- Floor of the loading hood on a wet wafer grinder: it closes the gap between the outer walls and a sliding deck, and leads drips into a pan.
- Datum: the centreline, the machine's front face (y 0) and the top of the frame's rails (z 0).
- It rests on side rails centred at x ±269 and a front rail from y 16 to 46, all 30 mm wide.
- M5 screws come up through the side rails at y 120 and 420; no spanner reaches above.
- Hood walls, 1.5 mm thick, are welded round it. Their outer faces are at x ±300 and y 0.
- Pan: inner faces at x ±248 and y 52, rim at z −4.
- Deck: edges at x ±215 and y 58, passing through this level; it can overrun 2 mm forward.
- A curtain wall stands at y 486. Its foot is at z 22.5, and at z 26 beyond x ±248; only between x ±219 and ±248 does it reach down past this level, at y 488.
- The lead of the lid's switch is taped to this floor at x 286 and runs back under the curtain wall.
- Deionised water and slurry. 50 a year.

The inner edge has to lie inside the pan but clear of the deck. At the sides I set it at x ±222, 26 mm inside the pan's wall and 7 mm from the deck. At the front there is only 6 mm between pan and deck. The edge goes at y 54: 2 mm inside the pan, and still 2 mm from the deck when it overruns.

The result is a flat U, open toward the curtain wall, with sides 76.5 mm wide. It is cut from 1.5 mm 304 sheet, which stands the water and welds to the hood's walls of the same thickness. The rails carry it, so it needs no bends.

A plain U wouldn't lead every drip into the pan. The sheet is level, and beyond x ±248 the curtain wall ends above it, so water could run off the rear edge outside the pan, over some 50 mm at each side. Each rear end therefore has an upstand: a strip of the same sheet, 10 mm high, welded along the edge from the hood's wall to x ±240, which is 8 mm inside the pan's wall. The weld runs the strip's whole length and up the hood's wall, so that no water gets through. The lead of the lid's switch has to go over the right-hand strip, where 14.5 mm are free under the curtain wall; I ask the wiring's designer to lift it there by 10 mm. The strip's top edge is rounded, so that it doesn't chafe the lead.

Four 6.4 mm holes take clinch nuts. These must be the hardened stainless kind made for stainless sheet: ordinary steel ones don't bite into 304, and would rust here. The screws can then be driven from below with nobody holding a nut above.

The model, in OpenSCAD:

```openscad
// Sill. The loading hood's floor: it lies on the frame's rails and drips into the pan.
// Here z counts from the machine's floor; the top of the rails, z 0 in the brief, is at 879.

$fn = 96;
eps = 0.01;

CLINCH = 6.4;  // shank
WIDTH = 600;
SIDE = WIDTH / 2;
SHEET = 1.5;
RETURN = 16;
WAIST_Z = 876;
SEAM = 6;
UPPER = WAIST_Z + SEAM / 2;
TUBE = 30;
CAGE_X = SIDE - RETURN - TUBE / 2;
DECK_X = 215;
WET_T = 2;
PAN_Y = [50, 950];
PARTITION_Y = 488;
UPSTAND_X = 240;  // inner end, inside the pan's wall
UPSTAND_H = 10;  // above the sheet
UPSTAND_R = 0.5;
SILL_SCREWS = [for (x = [-CAGE_X, CAGE_X], y = [120, 420]) [x, y]];

x = SIDE - SHEET;
rear = PARTITION_Y - WET_T;
notch_x = DECK_X + 7;
notch_y = PAN_Y[0] + 4;
notch_r = 5;

// The opening over the pan; it runs out past the rear edge.
module notch() {
    offset(r = notch_r) offset(delta = -notch_r)
        translate([-notch_x, notch_y])
            square([2 * notch_x, rear - notch_y + 2 * notch_r]);
}

module clinch_holes(screws) {
    for (p = screws)
        translate([p[0], p[1], -eps])
            cylinder(d = CLINCH, h = SHEET + 2 * eps);
}

// Strips on the rear edge, which keep the water from running off outside the pan.
// Their lower edges lie within the sheet; the upper ones are rounded for the lead that crosses them.
module upstands() {
    for (start = [-x, UPSTAND_X])
        translate([start, 0, 0])
            rotate([90, 0, 90])
                linear_extrude(height = x - UPSTAND_X)
                    offset(r = UPSTAND_R) offset(delta = -UPSTAND_R)
                        translate([rear - SHEET, 0])
                            square([SHEET, SHEET + UPSTAND_H]);
}

module sill() {
    translate([0, 0, UPPER])
        difference() {
            linear_extrude(height = SHEET)
                difference() {
                    translate([-x, SHEET]) square([2 * x, rear - SHEET]);
                    notch();
                }
            clinch_holes(SILL_SCREWS);
        }
    translate([0, 0, UPPER]) upstands();
}

sill();
```
